The robot pours into a tumbler that waits on this stand, and the guest then takes it through a hatch. The tumbler has a 62 mm foot and a 78 mm rim, and weighs 0.43 kg when full. Its foot must be 125 mm above the kiosk's deck. Taking the tumbler's centre as datum, the deck offers two M4 threads 60 mm to the right, 25 mm ahead and behind. A guest may lean on any edge with 50 N. Drinks get spilt over it, and it is wiped daily in full view. Twenty stands a year.

One strip of 3 mm stainless 304, bent twice into a Z, makes table, leg and foot without a weld, and leaves no closed corner for spilt drink.

The table is 82 by 90 mm, a little more than the tumbler's rim. The leg goes down at its right edge, and the foot turns outward, which puts the two screws in the open where a key reaches them from above.

Leaning on the far edge is the worst case: 50 N × 80.5 mm = 4,025 N mm on a section of 90 × 3² / 6 = 135 mm³, or 30 MPa, far below the steel's yield. It also tries to tip the stand over the leg's lower bend, 16 mm from the screws: 50 × 85 / 16 / 2 = 133 N on each. The screw holes are 5.5 mm, which leaves room to line the stand up. The corners are rounded and the piece is tumbled.

The model, in CadQuery:

```python
"""Serving stand. x (to the right) and y start from the tumbler's centre; z = 0 is the table's underside, 122 above the deck."""

import math
import cadquery as cq

CLEAR = {3: 3.4, 4: 4.5, 5: 5.5, 6: 6.6, 8: 9, 10: 11}

PROFILE = 40
DECK_RAIL_Z = 838
DECK_T = 2
DECK_Z = DECK_RAIL_Z + PROFILE / 2 + DECK_T
STAND_TOP = 985
STAND = (82, 90)
STAND_T = 3
STAND_SCREWS = [(60, -25), (60, 25)]

BEND_K = 0.38


def allowance(t):
    """The flat length of a square bend with an inside radius of one thickness."""
    return math.pi / 2 * (1 + BEND_K) * t


def setback(t):
    """How far the outside of a flange stands beyond its bend line."""
    return 2 * t - allowance(t) / 2


(wide, deep), t = STAND, STAND_T
edge = wide / 2  # outside of the upright
foot = t - (STAND_TOP - DECK_Z)  # underside of the foot
toe = edge - t + setback(t) + 32  # free end of the foot

stand = (
    cq.Workplane("XZ")
    .moveTo(-edge, 0)
    .lineTo(edge - 2 * t, 0)
    .tangentArcPoint((edge - t, -t), relative=False)
    .lineTo(edge - t, foot + 2 * t)
    .tangentArcPoint((edge + t, foot), relative=False)
    .lineTo(toe, foot)
    .lineTo(toe, foot + t)
    .lineTo(edge + t, foot + t)
    .tangentArcPoint((edge, foot + 2 * t), relative=False)
    .lineTo(edge, -t)
    .tangentArcPoint((edge - 2 * t, t), relative=False)
    .lineTo(-edge, t)
    .close()
    .extrude(deep / 2, both=True)
    .faces("<X or >X")
    .edges("|Z")
    .fillet(4)
)

screws = (
    cq.Workplane("XY", origin=(0, 0, foot))
    .pushPoints(STAND_SCREWS)
    .circle(CLEAR[5] / 2)
    .extrude(t)
)

result = stand.cut(screws)
```
